The top and bottom boards of a chest of drawers are 18 mm MDF, 483 mm deep, and span 878 mm between the sides. Loaded, they bend towards the drawer fronts, which are only 2.5 mm away. This part stiffens one board.

Datum: mid-span on the board's inner face; y back from the case's front edge; mm.

- Joined to the board by four 6 × 25 dowels, half in each piece, at x ±128 and ±384, y 110.
- Must not hold the case's corner joints open.
- The board's inner face is rebated along its front and back edges: 12 of thickness is left from y 0 to 40, and 6 from y 465 to 483.
- Drawer fronts reach back to y 38. Drawer boxes pass 29 from the board's face.
- On the bottom board, 10 mm foot studs at x ±407, y 50 can stand 5 above the face.
- With 300 N spread over the top board, sag at most 2 mm.
- Two per chest, 3,000 a year.

Only 29 mm is free under the drawers, so a deep beam on edge is out. A flat strip of 18 mm MDF, 100 mm wide and glued over its whole face, doubles the board's thickness there and leaves 11 mm to the drawer box.

The board alone would sag about 4.0 mm under 300 N, taking 3 GPa and ends free to turn. The doubled strip raises the second moment of area from about 220,000 to 761,000 mm⁴, and the sag falls to about 1.2 mm.

With its dowels at y 110, the strip runs from y 60 to 160, behind the drawer fronts and 5 mm clear of the foot studs. It is 877 mm long, 1 mm short of the span, so the corners can close.

It is a sawn rectangle with four 13 mm deep holes from a boring jig. They leave 5 mm of board, so the visible face stays whole. It is painted except where it is glued.

The model, in FreeCAD:

```python
"""Front rail.

The origin is the middle of the glued face, at y 110 from the case's front edge; z points away from the board.
"""

import FreeCAD as App
import Part
from FreeCAD import Vector

WIDTH = 914
BOARD = 18
INNER_W = WIDTH - 2 * BOARD
RAIL_L, RAIL_W = INNER_W - 1, 100  # short of the sides, so that the mitres close
DOWEL_D = 6
DOWEL_BORE = 13


def row(count, pitch, middle=0):
    return [middle + (k - (count - 1) / 2) * pitch for k in range(count)]


RAIL_DOWELS = row(4, 256)
FRONT_RAIL_BORES = [(x, 0) for x in RAIL_DOWELS]

rail = Part.makeBox(RAIL_L, RAIL_W, BOARD, Vector(-RAIL_L / 2, -RAIL_W / 2, 0))
bores = [Part.makeCylinder(DOWEL_D / 2, DOWEL_BORE, Vector(x, y, 0)) for x, y in FRONT_RAIL_BORES]
rail = rail.cut(bores)

result = rail
Part.show(result)
```
